Datum: the back faces of a lift mast's rails; x to the rear, y from the midline, mm.

- Ties the tops of the middle frame's two rails, and takes the lift.
- Its rails: backs at x = 0, from y = 250 to 305 on each side.
- Two ram rods, 45 thick, push up from below at (42, ±331): 21.5 kN each. Each has an M16 thread in its end.
- Two chain sheaves hang below on axes at x = 101, with the chains at y = ±200. Each pulls down 20 kN. The chain's top runs 67 above the axis, and must not jump off.
- A gusset 20 thick stands under each side, at y = 280 to 300. It is welded to the underside for 85 from the rail's back, and 190 down that back.
- The fixed rails stand beside, at y = 310 to 365, with their backs at x = 0.
- A tie of the inner frame rises past, out to x = 45 and y = ±241.
- 120 a year.

Rams push near the ends while chains pull nearer the middle, so this is a beam. The moment at midspan is 20 kN x (331 - 200) = 2.6 kN m.

I cut it from 40 mm S355 plate. The rear bar is 105 wide, with a section modulus of 28,000 mm3, so it sees about 94 MPa. Plate of 25 would see 240.

The chains also pull 59 behind the rams, which tips the rear edge down with 20 kN x 59 mm = 1.2 kN m on each side. The gussets lead that down into the rails' backs, so the head must not be used without them.

The plan follows what passes it. Between the rails the front edge stands back at x = 70, 25 clear of the inner frame's tie. Outside them two ears come forward over the rams, and stop at x = 6 to miss the fixed rails. Between those, short lands meet the rail backs for welding.

A 17.5 hole over each rod takes an M16 bolt. The flat underside can also keep the chains on: with the sheave axes 72 below it, only 5 mm is left above the chain.

CAD program (build123d, mm):

```python
"""Mast head. The two rear rams push on its ears.

Its underside is z = 0. Here x is 675 more than in the brief: the rails' backs lie at RAIL_BACK.
"""

from build123d import *

SIDES = (-1, 1)  # near, far: the order of every pair of copies
CUT = Mode.SUBTRACT
CLEARANCE = {3: 3.4, 4: 4.5, 5: 5.5, 6: 6.6, 8: 9, 10: 11, 12: 13.5, 16: 17.5}  # ISO 273, medium


def paired(*points):
    """Each (x, y) on the near and on the far side."""
    return [(x, s * y) for x, y in points for s in SIDES]


RAIL_D = 130
RAIL_W = 55
RAIL_GAP = 5
MAST_X = 610
OUTER_Y = 365
MIDDLE_Y, INNER_Y, BRACKET_Y = (OUTER_Y - k * (RAIL_W + RAIL_GAP) for k in (1, 2, 3))
RAIL_BACK = MAST_X + RAIL_D / 2
HEAD_T = 40
HEAD_X1 = 850
HEAD_HALF = 375
RAM_X = 717
RAM_Y = 331


def outline(*points, mode=Mode.ADD):
    """A closed outline in the open sketch; a corner is (x, y) or (x, y, radius)."""
    face = Face(Wire.make_polygon([(x, y, 0) for x, y, *_ in points]))
    for x, y, *radius in points:
        if radius and radius[0]:
            face = face.fillet_2d(radius[0], [face.vertices().sort_by_distance((x, y, 0))[0]])
    add(face, mode=mode)


def symmetric(*points, mode=Mode.ADD):
    """An outline from its far half, mirrored about y = 0."""
    outline(*points, *[(x, -y, *r) for x, y, *r in reversed(points) if y], mode=mode)


def holes(d, points):
    with Locations(*points):
        Circle(d / 2, mode=CUT)


with BuildPart() as p:
    with BuildSketch():
        symmetric((745, INNER_Y + 10, 12), (RAIL_BACK, INNER_Y + 10), (RAIL_BACK, MIDDLE_Y), (RAIL_BACK + 6, MIDDLE_Y + 6), (RAIL_BACK + 6, HEAD_HALF), (HEAD_X1, HEAD_HALF))
        holes(CLEARANCE[16], paired((RAM_X, RAM_Y)))
    extrude(amount=HEAD_T)

result = p.part
```
